- The user presses this button to stop or switch off a window cleaning robot.
- Datum: the tip of the switch under it, on the same axis.
- Switch: 3.5 N, 0.25 mm of travel; tip 3.5 mm across; its 6 x 6 mm body starts 1.5 mm below the tip, and the circuit board lies 5 mm below.
- Cover: round hole of 16.4 mm; flat underside 2.4 mm above the datum; the lowest point of the outer face at the hole is about 5.3 mm above.
- Under the cover there is room to a radius of 12 mm.
- The robot may be laid upside down on a table, which must not press the switch.
- It must not fall out of the cover or weigh on the switch through a tight fit.
- Splashes and wet fingers; 50,000 a year.

Pressing is light work, so ABS is strong enough, and it moulds with a clean visible face. The top stands 4.8 mm above the switch's tip, half a millimetre under the cover's lowest edge, so a table can't reach it.

The button is 15.9 mm across and has about 0.2 mm of play a side in its hole. A 19 mm flange under the cover keeps it in. The flange lies 0.45 mm below the cover's underside, so the cover never clamps the button down on the switch. Nothing seals the play round the button, though: splashes can run through it to the switch and the board, and a wet film across the contacts may pass for a press. The circuit board's designer is therefore asked for a sealed switch of the same size, force and travel, with its solder joints and the board round them coated.

Inside it is hollow, with walls of about 1.3 mm, which avoids sink marks on the top. In the middle a stem reaches the switch and ends 0.65 mm below the flange, so nothing else touches first. A solid 3 mm stem would be twice as thick as the 1.4 mm top and leave a sink mark on the visible face, so the stem is a cross, 3 mm across, of two ribs 0.8 mm thick at the root. The mould parts under the flange and is gated into it, where the cover hides the mark.

CAD program (build123d, mm):

```python
"""Power button, its top toward +z. The switch's tip, the brief's datum, is at z = 56."""

import math
from build123d import *

DRAFT = 0.6
BUTTON_D = 16
BUTTON_TOP = 60.8
BUTTON_SEAT, BUTTON_FLANGE, BUTTON_WALL, BUTTON_STEM = 58.4, 19, 1.3, 3
BUTTON_LIFT = 0.45
STEM_RIB = 0.8  # at the root; thin against the top, so that no sink mark shows
BOARD_T = 1.6
LAMP_BOARD_Z = 49.4
LAMP_BOARD_TOP = LAMP_BOARD_Z + BOARD_T
SWITCH_H = 5
BASE = (Align.CENTER, Align.CENTER, Align.MIN)
CUT = Mode.SUBTRACT


def slope(height, angle=DRAFT):
    return abs(height) * math.tan(math.radians(angle))


def drum(d, z0, z1, mode=Mode.ADD):
    """A plain round between two heights."""
    with Locations((0, 0, min(z0, z1))):
        return Cylinder(d / 2, abs(z1 - z0), align=BASE, mode=mode)


def cone(d0, d1, z0, z1, mode=Mode.ADD):
    with Locations((0, 0, min(z0, z1))):
        return Cone(*((d0 / 2, d1 / 2) if z0 < z1 else (d1 / 2, d0 / 2)), abs(z1 - z0), align=BASE, mode=mode)


def post(d, root, tip, mode=Mode.ADD):
    """A drafted boss or core pin, d across at its tip."""
    return cone(d + 2 * slope(tip - root), d, root, tip, mode)


def rib(width, length, root, tip):
    """A drafted rib, width by length at its root."""
    with BuildSketch() as plan:
        Rectangle(width, length)
    start = Plane((0, 0, root), z_dir=(0, 0, tip - root))
    solid = Solid.extrude(Pos(0, 0, root) * plan.sketch.faces()[0], (0, 0, tip - root))
    return add(solid.draft([f for f in solid.faces() if abs(f.normal_at().Z) < 0.5], start, DRAFT))


flange = BUTTON_SEAT - BUTTON_LIFT
with BuildPart() as button:
    post(BUTTON_D - 0.1, flange, BUTTON_TOP)
    fillet(button.edges().group_by(Axis.Z)[-1], 0.6)
    drum(BUTTON_FLANGE, flange - BUTTON_WALL, flange)
    post(BUTTON_D - 2 * BUTTON_WALL, flange - BUTTON_WALL, BUTTON_TOP - BUTTON_WALL - 0.1, CUT)
    for size in ((BUTTON_STEM, STEM_RIB), (STEM_RIB, BUTTON_STEM)):  # the stem is a cross
        rib(*size, BUTTON_TOP - BUTTON_WALL, LAMP_BOARD_TOP + SWITCH_H)

result = button.part
```
